An exoskeleton's arm lever is a carbon tube, 18 mm outside and 16 mm inside. This part finishes the tube and carries the arm cuff.

From the tube's end face, along its axis:
- the cuff turns on a 6 mm pin, 30 mm long, crossing the axis at 28 mm; the pin must stay put in this part;
- the cuff's fork has a slot 15.4 mm wide, with the pin across it. The fork swivels from -5 to 19°, and its floor stops against this part;
- the arm's force, 121 N at the peak, acts nearly parallel to the pin, 42 mm out and 73 mm to the side of the axis, so it twists the tube as well as bending it.

Mass counts, since it swings with the arm. Sweat, -20 to 50 °C. 300 a year.

Twist governs: 121 × 73 = 8,800 N mm has to pass from a fork into a round tube. A square in the fork, together with its pin, and a long bonded spigot do that.

I turn the piece from 6061 bar, mill the square, then ream across it. The spigot is 15.8 mm in diameter and 20 mm long, leaving 0.1 mm all round for adhesive. The twist puts 8,800 / (993 × 7.9) = 1.1 MPa on the bond. A 20 mm shoulder stops on the tube's end.

Beyond it, 36 mm of the length is milled to 15 mm across flats, 0.2 mm clear of the fork on each side. The flats also meet the fork's floor at both ends of the swivel.

A 12 mm bore from the spigot's end saves mass. It stops 5 mm short of the pin hole. The thinnest wall is 1.5 mm, where twist gives about 21 MPa. The hole is 5.98 mm, so the pin is a press fit.

Bare aluminium would corrode against the carbon in sweat, so the piece is anodised, with the pin hole plugged, and the adhesive covers the shoulder's face too.

CAD program (CadQuery, mm):

```python
"""Lever end. Z runs outward along the tube's axis, with the tube's end face at Z = -42; the pin lies along Y."""

import cadquery as cq

DOWEL_PRESS = 0.02
LEVER_TUBE = (18, 16)
LEVER_TUBE_X = (27, 123)
GLUE_GAP = 0.1
CUFF_X = 165
CUFF_PIVOT = 14
CUFF_PIN = (6, 30)
LEVER_END_D, LEVER_SQUARE, LEVER_SQUARE_Z = 20, 15, (-39, -3)


def solid_pin(profile):
    """A half section of (radius, z) points, revolved."""
    points = [(0, profile[0][1]), *profile, (0, profile[-1][1])]
    return cq.Workplane("XZ").polyline(points).close().revolve(360, (0, 0, 0), (0, 1, 0))


END_SPIGOT_R = LEVER_TUBE[1] / 2 - GLUE_GAP
END_SHOULDER = LEVER_TUBE_X[1] - CUFF_X
END_BORE, END_BORE_Z = 12, (END_SHOULDER - 20, -CUFF_PIVOT - 8)
LEVER_END_PROFILE = [(END_SPIGOT_R - 0.5, END_BORE_Z[0]), (END_SPIGOT_R, END_BORE_Z[0] + 0.5), (END_SPIGOT_R, END_SHOULDER), (LEVER_END_D / 2, END_SHOULDER),
                     (LEVER_END_D / 2, LEVER_SQUARE_Z[1] - 1), (LEVER_END_D / 2 - 1, LEVER_SQUARE_Z[1])]

bore = (
    cq.Workplane("XY")
    .workplane(offset=END_BORE_Z[0])
    .circle(END_BORE / 2)
    .extrude(END_BORE_Z[1] - END_BORE_Z[0])
)
around_square = (
    cq.Workplane("XY")
    .workplane(offset=LEVER_SQUARE_Z[0])
    .rect(2 * LEVER_END_D, 2 * LEVER_END_D)
    .rect(LEVER_SQUARE, LEVER_SQUARE)
    .extrude(LEVER_SQUARE_Z[1] - LEVER_SQUARE_Z[0])
)
pin_hole = (
    cq.Workplane("XZ")
    .center(0, -CUFF_PIVOT)
    .circle((CUFF_PIN[0] - DOWEL_PRESS) / 2)
    .extrude(LEVER_END_D / 2, both=True)
)

result = (
    solid_pin(LEVER_END_PROFILE)
    .cut(bore)
    .cut(around_square)  # lies in the cuff's fork
    .cut(pin_hole)
)
```
